A waterproof steering servo hangs from a panel by this cover, through four 4.2 mm holes on 49 × 10 mm with the panel's face at z 26, measured from the centre of the servo's underside with x toward the output. It closes over a 37.8 × 17.6 mm spigot that ends at z 27.1, with a 0.9 mm O-ring round it and locating lugs flush with its sides up to z 28.1, and takes four 1.8 mm thread-forming screws from below on 35 × 14.8 mm, tips at z 32.6. Inside, it holds the output's 10 mm bearing (x 10, z 37 to 39.5, up to 190 N) and two 4 mm bushes (x −0.75 and −9.75, z 36.8 to 38.4), clears a 17.25 mm wheel on x 10 up to z 34.1 and a 14.72 mm wheel on x −0.75 up to z 36.65, seals a 5.1 mm shaft neck with 1 mm cord, and stops a 2 mm dowel that circles the output at 5.9 mm radius, z 34.1 to 36.3, just past ±90° with 249 N; 50,000 a year.

Ears, bearing seat, bush seats and stops all belong to one stiff shell, so it is a single moulding in PA6-GF30. It parts under the ears and needs no slide.

- **Ears:** 2.5 mm thick, with a tapering rib each.
- **Bearing:** the seat is 10.01 mm, a slip fit, so that fitting the cover does not load the balls. A roof at z 39.7 leaves 0.2 mm end play.
- **Shaft seal:** a 6.75 mm room squeezes the 1 mm cord by 17%.
- **Bushes:** 3.96 mm seats grip them. Their bosses and the bearing's are tied by a spine and cross ribs 1.1 mm thick.
- **Stops:** two lugs 3.2 mm wide meet the dowel at about ±95°. They run into the side walls and the roof, which share the 249 N.
- **Screws:** 1.5 mm pilot holes in bosses joined to the corners, with 5.5 mm of screw inside, point included.

The part in CadQuery (millimetres):

```python
"""Top cover."""

import math
import cadquery as cq

CASE_L, CASE_W, CASE_R = 40.6, 20.4, 1.5
WALL, INSIDE_R = 1.3, 0.4
DRAFT = 0.5
Z_TOP_SEAM = 26.0
Z_SHOULDER = 37.5
Z_PAD = 39.5
SHOULDER_CHAMFER = 0.8
PAD_X, PAD_W, PAD_R, PAD_CHAMFER, CROWN_D = -14.0, 19.0, 1.0, 0.9, 19.8
BULGE_X, BULGE_D, Z_BULGE, BULGE_CHAMFER = -11.4, 11.0, 39.1, 0.8
STEP_D, Z_STEP, BOSS_D, Z_BOSS, BOSS_R = 13.0, 40.2, 11.4, 41.5, 0.3
PIP_X, PIP_D, PIP_H = -1.4, 3.6, 0.3
LABEL_STEP_X, LABEL_STEP = -2.6, 0.15
EAR_SPAN, EAR_W, EAR_T, EAR_R = 54.8, 17.6, 2.5, 1.3
HOLE_PITCH_X, HOLE_PITCH_Y, EAR_HOLE_D, EAR_SLOT_W, EAR_SLOT_R = 49.0, 10.0, 4.2, 2.4, 0.4
EAR_RIB_W, EAR_RIB_H, EAR_ROOT_R, EAR_EDGE_R = 1.2, 1.2, 0.4, 0.25
SPIGOT_L, SPIGOT_W, SPIGOT_R, SPIGOT_H, SPIGOT_PLAY = 37.8, 17.6, 1.0, 1.1, 0.04
SEAL_CORD, SEAL_GAP, REBATE_H, SEAL_LEAD = 0.9, 0.64, 1.25, 0.2
LEAD_IN = 0.3
Z_DECK = Z_TOP_SEAM + SPIGOT_H
PINION_2, WHEEL_3 = (0.4, 10), (0.4, 35)  # module, teeth
PINION_3, OUTPUT_WHEEL = (0.5, 10), (0.5, 33)
STAGES = [(PINION_2, WHEEL_3), (PINION_3, OUTPUT_WHEEL)]
CENTRES = [module * (pinion_teeth + wheel_teeth) / 2 for (_, pinion_teeth), (module, wheel_teeth) in STAGES]
X_OUT = 10.0
X_MID = X_OUT - CENTRES[1]
X_FAR = X_MID - CENTRES[0]
Z_WHEEL_1 = 26.75
END_PLAY, MID_PLAY, OUT_PLAY = 0.05, 0.25, 0.2  # under each gear; in all on the middle pin; on the output
PINION_1_L = 2.8
PINION_3_L = 7.05
EDGE = 0.1
PIN_D = 2.0
BUSH_D = 4.0
BUSH_L = 1.6
BUSH_GRIP = 0.04
BUSH_BOSS_D = 6.4
BUSH_PROUD = 0.1
Z_LOW_BUSH = Z_WHEEL_1 - END_PLAY - BUSH_L
Z_TOP_BUSH = Z_LOW_BUSH + BUSH_L + PINION_1_L + PINION_3_L + MID_PLAY
BEARING_WIDTH = 2.5  # MR106 above and below, static rating 218 N
Z_TOP_BEARING = 37.0
TRAVEL, OVERTRAVEL = 90, 5  # degrees each way from neutral
SHAFT_SEAL_ROOM_D = 6.75
SHAFT_SEAL_ROOM_H = 1.3
SHAFT_HOLE_D = 6.2
Z_CEILING, Z_VAULT, VAULT_W = Z_SHOULDER - WALL, Z_PAD - WALL, 15.4
TOP_SEAT_D, TOP_BOSS_D, TOP_RELIEF_D, TOP_RELIEF_H = 10.01, 12.6, 8.6, 0.15  # the cover slips over the upper bearing
Z_ROOF = Z_TOP_BEARING + BEARING_WIDTH + OUT_PLAY
GEAR_ROOM_D = 17.64
Z_STOP, STOP_LUG_W, STOP_LUG_R = 34.6, 3.2, 4.9
RIB_T = 1.1
SCREW_PITCH_X, SCREW_PITCH_Y = 35.0, 14.8
SCREW_L = 30.0
SCREW_PILOT_D = 1.5
SCREW_BOSS_D = 4.2
Z_SCREW = 2.6
SCREW_PLACES = [(i * SCREW_PITCH_X / 2, j * SCREW_PITCH_Y / 2) for i in (-1, 1) for j in (-1, 1)]


def disc(d, z0, z1, x=0.0, taper=0.0):
    """A round boss or hole, d across at z0, that narrows by its taper toward z1."""
    return cq.Workplane("XY", origin=(x, 0, z0)).circle(d / 2).extrude(z1 - z0, taper=taper)


def turned(profile, x=0.0, y=0.0):
    """Revolves a profile of (diameter, z) about an upright axis."""
    return (
        cq.Workplane("XZ", origin=(x, y, 0))
        .polyline([(d / 2, z) for d, z in profile])
        .close()
        .revolve(360, (0, 0, 0), (0, 1, 0))
    )


def seat(d, mouth, floor, x=0.0, y=0.0, lead=LEAD_IN):
    """A blind round seat with a lead-in at its mouth."""
    way = math.copysign(lead, floor - mouth)
    return turned([(0, mouth), (d + 2 * lead, mouth), (d, mouth + way), (d, floor), (0, floor)], x, y)


def rounded_rect(z, length, width, radius):
    return (
        cq.Workplane("XY", origin=(0, 0, z))
        .rect(length - 2 * radius, width - 2 * radius)
        .offset2D(radius)
    )


def spigot_face(z, grow=0.0):
    return rounded_rect(z, SPIGOT_L + 2 * grow, SPIGOT_W + 2 * grow, SPIGOT_R + grow)


def rebate(z):
    """The O-ring's room above a seam, with a lead-in."""
    return (
        spigot_face(z, SEAL_GAP)
        .extrude(REBATE_H)
        .faces(">Z")
        .edges()
        .fillet(SEAL_CORD / 2)
        .union(spigot_face(z, SEAL_GAP + SEAL_LEAD).extrude(SEAL_LEAD, taper=45))
        .cut(spigot_face(z).extrude(REBATE_H))
    )


def pad_face(z, x0, width, radius):
    """Square at the motor end, and round about the output."""
    y = width / 2
    return (
        cq.Workplane("XY", origin=(0, 0, z))
        .moveTo(X_OUT, y)
        .lineTo(x0 + radius, y)
        .tangentArcPoint((x0, y - radius), relative=False)
        .lineTo(x0, -y + radius)
        .tangentArcPoint((x0 + radius, -y), relative=False)
        .lineTo(X_OUT, -y)
        .threePointArc((X_OUT + y, 0), (X_OUT, y))
        .close()
    )


def corner_bosses(z0, z1, d):
    """Four screw bosses, each joined fully to its corner."""
    return (
        cq.Workplane("XY", origin=(0, 0, z0))
        .rarray(SCREW_PITCH_X + d, SCREW_PITCH_Y + d, 2, 2)
        .rect(d, d)
        .offset2D(d / 2)
        .extrude(z1 - z0, taper=DRAFT)
        .intersect(rounded_rect(z0, CASE_L - WALL, CASE_W - WALL, SPIGOT_R).extrude(z1 - z0))
    )


def at_height(body, z):
    return body.edges().filter(
        lambda e: abs(e.BoundingBox().zmin - z) < 1e-3 and abs(e.BoundingBox().zmax - z) < 1e-3
    )


z_ear, x_wall = Z_TOP_SEAM + EAR_T, CASE_L / 2 - EAR_ROOT_R - EDGE
cover = (
    rounded_rect(Z_TOP_SEAM, CASE_L, CASE_W, CASE_R)
    .extrude(Z_SHOULDER - Z_TOP_SEAM, taper=DRAFT)
    .faces(">Z")
    .edges()
    .chamfer(SHOULDER_CHAMFER)
)

# Label pad, the bulge round the far pin, and the stepped boss
z_foot = Z_SHOULDER - SHOULDER_CHAMFER
cover = cover.union(pad_face(z_foot, PAD_X, PAD_W, PAD_R).extrude(Z_PAD - z_foot, taper=DRAFT))
cover = cover.faces(">Z").edges().chamfer(PAD_CHAMFER)
cover = cover.union(turned([(0, z_foot), (CROWN_D, z_foot), (CROWN_D - EDGE, Z_PAD - PAD_CHAMFER), (CROWN_D - EDGE - 2 * PAD_CHAMFER, Z_PAD), (0, Z_PAD)], X_OUT))
cover = cover.union(turned([(0, Z_SHOULDER), (BULGE_D, Z_SHOULDER), (BULGE_D, Z_BULGE - BULGE_CHAMFER), (BULGE_D - 2 * BULGE_CHAMFER, Z_BULGE), (0, Z_BULGE)], BULGE_X))
cover = cover.union(disc(STEP_D, Z_PAD, Z_STEP, X_OUT, taper=DRAFT))
cover = cover.faces(">Z").edges().fillet(BOSS_R)
cover = cover.union(disc(BOSS_D, Z_STEP, Z_BOSS, X_OUT, taper=DRAFT))
cover = cover.faces(">Z").edges().fillet(BOSS_R)
cover = cover.union(disc(PIP_D, Z_PAD, Z_PAD + PIP_H, PIP_X, taper=DRAFT))
cover = cover.cut(
    cq.Workplane("XY", origin=(LABEL_STEP_X - CASE_L, 0, Z_PAD - LABEL_STEP))
    .box(CASE_L, CASE_W, LABEL_STEP + PIP_H, centered=(False, True, False))
)

# Ears, with keyhole slots and a rib each
ears = (
    rounded_rect(Z_TOP_SEAM, EAR_SPAN, EAR_W, EAR_R)
    .extrude(EAR_T)
    .rarray(HOLE_PITCH_X, HOLE_PITCH_Y, 2, 2)
    .circle(EAR_HOLE_D / 2)
    .cutBlind(EAR_T)
    .rarray(EAR_SPAN, HOLE_PITCH_Y, 2, 2)
    .rect(EAR_SPAN - HOLE_PITCH_X, EAR_SLOT_W)
    .cutBlind(EAR_T)
    .edges("|Z")
    .filter(
        lambda e: abs(e.Center().x) > HOLE_PITCH_X / 2
        and abs(abs(abs(e.Center().y) - HOLE_PITCH_Y / 2) - EAR_SLOT_W / 2) < 1e-4
    )
    .fillet(EAR_SLOT_R)
)
cover = cover.union(ears)
cover = at_height(cover, z_ear).filter(lambda e: abs(e.Center().x) > CASE_L / 2).fillet(EAR_EDGE_R)
cover = (
    at_height(cover, z_ear)
    .filter(lambda e: e.geomType() == "LINE" and abs(e.tangentAt(0.5).y) > 0.9999)
    .filter(lambda e: abs(e.Center().x) < CASE_L / 2)
    .fillet(EAR_ROOT_R)
)
cover = cover.union(
    cq.Workplane("XZ")
    .polyline([
        (-EAR_SPAN / 2 + EAR_SLOT_R, z_ear),
        (EAR_SPAN / 2 - EAR_SLOT_R, z_ear),
        (x_wall, z_ear + EAR_RIB_H),
        (-x_wall, z_ear + EAR_RIB_H),
    ])
    .close()
    .extrude(EAR_RIB_W / 2, both=True)
)

# Gear room, seal rebate and screw bosses
cover = cover.cut(
    spigot_face(Z_TOP_SEAM, SPIGOT_PLAY)
    .extrude(Z_CEILING - Z_TOP_SEAM, taper=DRAFT)
    .faces(">Z")
    .edges()
    .fillet(INSIDE_R)
)
cover = cover.union(corner_bosses(Z_CEILING, Z_DECK, SCREW_BOSS_D))
cover = cover.cut(rebate(Z_TOP_SEAM))
cover = cover.cut(disc(GEAR_ROOM_D, Z_DECK, Z_CEILING, X_OUT, taper=DRAFT))
cover = cover.cut(pad_face(Z_CEILING, PAD_X + WALL, VAULT_W, PAD_R).extrude(Z_VAULT - Z_CEILING, taper=DRAFT))
for x, y in SCREW_PLACES:
    cover = cover.cut(seat(SCREW_PILOT_D, Z_DECK, Z_SCREW + SCREW_L + 1, x, y))

# Bosses for the bearing and the bushes, tied by a spine
spine_h = Z_VAULT - Z_TOP_BEARING
spine = (
    cq.Workplane("XY", origin=(0, 0, Z_TOP_BEARING))
    .pushPoints([((X_OUT + X_FAR) / 2, 0)])
    .rect(X_OUT - X_FAR, RIB_T)
    .extrude(spine_h)
    .pushPoints([(X_MID, 0), (X_FAR, 0)])
    .rect(RIB_T, VAULT_W + WALL)
    .extrude(spine_h)
    .pushPoints([(X_MID, 0), (X_FAR, 0)])
    .circle(BUSH_BOSS_D / 2)
    .extrude(spine_h)
    .pushPoints([(X_OUT, 0)])
    .circle(TOP_BOSS_D / 2)
    .extrude(spine_h)
)
cover = cover.union(spine)
for x in (X_MID, X_FAR):
    cover = cover.union(disc(BUSH_BOSS_D, Z_TOP_BEARING, Z_TOP_BUSH + BUSH_PROUD, x))

# Lugs that the stop pin meets
for side in (1, -1):
    cover = cover.union(
        cq.Workplane("XY", origin=(X_OUT, 0, Z_STOP))
        .transformed(rotate=(0, 0, side * (TRAVEL + OVERTRAVEL)))
        .center(STOP_LUG_R, side * (PIN_D + STOP_LUG_W) / 2)
        .box(CASE_W / 2 - WALL / 2 - STOP_LUG_R, STOP_LUG_W, Z_VAULT - Z_STOP, centered=(False, True, False))
    )

# Seats
cover = cover.cut(seat(TOP_SEAT_D, Z_TOP_BEARING, Z_ROOF, X_OUT))
cover = cover.cut(disc(TOP_SEAT_D + 2 * LEAD_IN, Z_STOP, Z_TOP_BEARING, X_OUT))
cover = cover.cut(disc(TOP_RELIEF_D, Z_ROOF, Z_ROOF + TOP_RELIEF_H, X_OUT))
cover = cover.cut(seat(SHAFT_SEAL_ROOM_D, Z_ROOF + TOP_RELIEF_H, Z_ROOF + SHAFT_SEAL_ROOM_H, X_OUT, lead=SEAL_LEAD))
cover = cover.cut(disc(SHAFT_HOLE_D, Z_ROOF, Z_BOSS, X_OUT))
for x in (X_MID, X_FAR):
    cover = cover.cut(seat(BUSH_D - BUSH_GRIP, Z_TOP_BUSH + BUSH_PROUD, Z_TOP_BUSH + BUSH_L, x))

result = cover
```
